The first gear in the drive of a wafer lift sits on the shaft of a stepper motor. The motor is mounted behind a plate, and its shaft comes through.

- Distances count from the plate's free face. The shaft is 8 mm in diameter and ends at 15 mm; a flat 0.5 mm deep runs along this whole length.
- It drives a bronze idler of 24 teeth, module 1, 20°. The idler's teeth lie at 1 to 9 mm, and its axis is 32 mm from the motor's.
- Torque 1.9 N m at most, in both directions; 300 rpm.
- It must come off the shaft again when the motor is changed.
- Room air, with no guard of its own: it runs behind the interlocked panels of the tool that the lift is built into.
- 100 pieces a year.

Two gears 32 mm apart, one with 24 teeth, give this one 2 × 32 - 24 = 40. The teeth are 8 mm wide, and each sees at most 1.9 / 0.020 = 95 N, or about 95 / (8 × 1 × 0.39) = 30 MPa. Stainless 303 bears that easily. It cuts freely, needs no coating, and runs against bronze instead of its own kind.

Only 1 mm is free between teeth and plate, so the hub goes on the far side, where a key can also reach its screw. It is 20 mm in diameter and 7 mm long, and ends 1 mm beyond the shaft.

An M4 set screw in the hub presses on the shaft's flat, and lets the gear come off again. The 6 mm wall gives its thread more than seven turns. In the toothed rim the hole would have cut into the teeth.

Hub, rim and bore are turned together, then the teeth are hobbed on the bore.

CAD program (CadQuery, mm):

```python
"""Motor gear. z = 0 is the end of the teeth that faces the plate, 1 mm from it; z points away from the plate."""

import math
import cadquery as cq

SET_SCREW = 4
MODULE = 1
BACKLASH = 0.1
MOTOR_TEETH = 40
GEAR_W = 8
MOTOR_HUB_D = 20
MOTOR_HUB_L = 7
MOTOR_D = 8  # shaft diameter


def sin(degrees):
    return math.sin(math.radians(degrees))


def cos(degrees):
    return math.cos(math.radians(degrees))


def spur_teeth(count):
    """An involute gear of 20 degrees, with a tooth on +x."""
    pitch = count * MODULE / 2
    base, root, tip = pitch * cos(20), pitch - 1.25 * MODULE, pitch + MODULE
    foot = max(base, pitch - MODULE)

    def involute(r):
        angle = math.acos(min(base / r, 1))
        return math.degrees(math.tan(angle) - angle)

    def polar(r, angle):
        return r * cos(angle), r * sin(angle)

    def flank(r, tooth, side):
        half = math.degrees((math.pi * MODULE / 2 - BACKLASH) / (2 * pitch)) + involute(pitch) - involute(r)
        return polar(r, 360 * tooth / count + side * half)

    flat = cq.Workplane("XY").moveTo(*flank(root, 0, -1))
    for k in range(count):
        flat = (
            flat.lineTo(*flank(foot, k, -1))
            .threePointArc(flank(pitch, k, -1), flank(tip, k, -1))
            .threePointArc(polar(tip, 360 * k / count), flank(tip, k, 1))
            .threePointArc(flank(pitch, k, 1), flank(foot, k, 1))
            .lineTo(*flank(root, k, 1))
            .threePointArc(polar(root, 360 * (k + 0.5) / count), flank(root, (k + 1) % count, -1))
        )
    return flat.close()


gear = (
    spur_teeth(MOTOR_TEETH)
    .extrude(GEAR_W)
    .faces(">Z")
    .workplane(origin=(0, 0, GEAR_W))
    .circle(MOTOR_HUB_D / 2)
    .extrude(MOTOR_HUB_L)
    .faces(">Z")
    .workplane(origin=(0, 0, GEAR_W + MOTOR_HUB_L))
    .hole(MOTOR_D)
)

set_screw = (
    cq.Workplane("XZ", origin=(0, 0, GEAR_W + MOTOR_HUB_L / 2))
    .circle(SET_SCREW / 2)
    .extrude(-MOTOR_HUB_D)
)

result = gear.cut(set_screw)
```
